Three drawers are stacked in the middle of a handleless white sideboard, and each needs a front: 9,000 a year. Heights are from the drawer box's lower edge, widths from its centre.

- Box sides: 12 mm thick, centred at 247.5 mm. Their bolts, with threads 4 mm across and 10 mm long, screw into the front at heights 25 and 80.
- Box bottom: 3 mm sheet, 492 mm wide, underside at 8.25. Its edge enters the front by 4.5 mm.
- Doors begin 278 mm to either side.
- The cabinet's bottom is 18 mm below the lowest box; the next front, or the top, starts at 173.
- Below the upper two drawers a rail ends at −8 and should be hidden. Another rail stands 3 mm behind every front, from 113 up at the top drawer and 119 at the others.
- Outer face 18 mm ahead of the box, flush with the top.
- Fingertips pull with up to 30 N and need 20 mm of height and 15 mm of depth.

I set the front from −14 to 149 mm, which makes it 163 mm high. It covers the rail below by 6 mm and leaves 24 mm above for the fingers. At 550 mm wide it keeps 3 mm to each door.

The grip is cut into the 18 mm MDF itself: a 14 mm bevel, then a recess 13 mm deep and 22 mm high. With the 3 mm gap the fingers get 16 mm of room. The remaining lip is 5 mm thick. Pulled with 30 N over 60 mm of its length, it bends at 30 × 22 / (60 × 5² / 6) = 2.6 N/mm², which MDF takes easily.

A groove 3.5 mm wide and 5 mm deep holds the box bottom. It ends behind the box sides, so it never shows. The bolt pilots are 12 mm deep and leave 6 mm. Everything is cut on the router, then lacquered.

CAD program (CadQuery, mm):

```python
"""Drawer front."""

import cadquery as cq

WIDTH = 1660
HANDS = (-1, 1)
BOARD = 15
FRONT_T = 18
FRONT_R = 1.5
BAY = (WIDTH - 4 * BOARD) / 3
FRONT_W = 550
FRONT_H = 163
GRIP = 14
RECESS_L, RECESS_H, RECESS_D, RECESS_CORNER, RECESS_R = FRONT_W - 40, 22, 13, 12, 5  # finger recess behind the bevel
PILOT_4 = 3
PILOT_DEPTH = 12
WALL = 12
BOX_Z = 14
BOX_GROOVE_Z = 10
SLIDE_ROOM = 13.2
BOX_W = BAY - 2 * SLIDE_ROOM - 2 * WALL
BOX_X = (BOX_W + WALL) / 2
BOX_FIX_Z, BOX_GROOVE_W, GROOVE_D = (25, 80), 3.5, 5


def finger_recess():
    return (
        cq.Workplane("XZ")
        .rect(RECESS_L, 2 * RECESS_H)
        .extrude(RECESS_D)
        .edges("|Y")
        .fillet(RECESS_CORNER)
        .faces("<Y")
        .edges()
        .fillet(RECESS_R)
    )


def front(height):
    """Behind its upper edge a front is bevelled, and recessed to leave an upright lip; the origin is at the foot of its rear face."""
    return (
        cq.Workplane("XY", origin=(0, -FRONT_T, 0))
        .box(FRONT_W, FRONT_T, height, centered=(True, False, False))
        .edges(">Y and >Z")
        .chamfer(GRIP)
        .faces("<Y")
        .edges()
        .fillet(FRONT_R)
        .cut(finger_recess().translate((0, 0, height)))
    )


groove = (
    cq.Workplane("XZ")
    .center(0, BOX_Z + BOX_GROOVE_Z)
    .slot2D(BOX_W + 2 * GROOVE_D + BOX_GROOVE_W, BOX_GROOVE_W)
    .extrude(GROOVE_D)
)
pilots = (
    cq.Workplane("XZ")
    .pushPoints([(hand * BOX_X, BOX_Z + z) for hand in HANDS for z in BOX_FIX_Z])
    .circle(PILOT_4 / 2)
    .extrude(PILOT_DEPTH)
)

result = front(FRONT_H).cut(groove).cut(pilots)
```
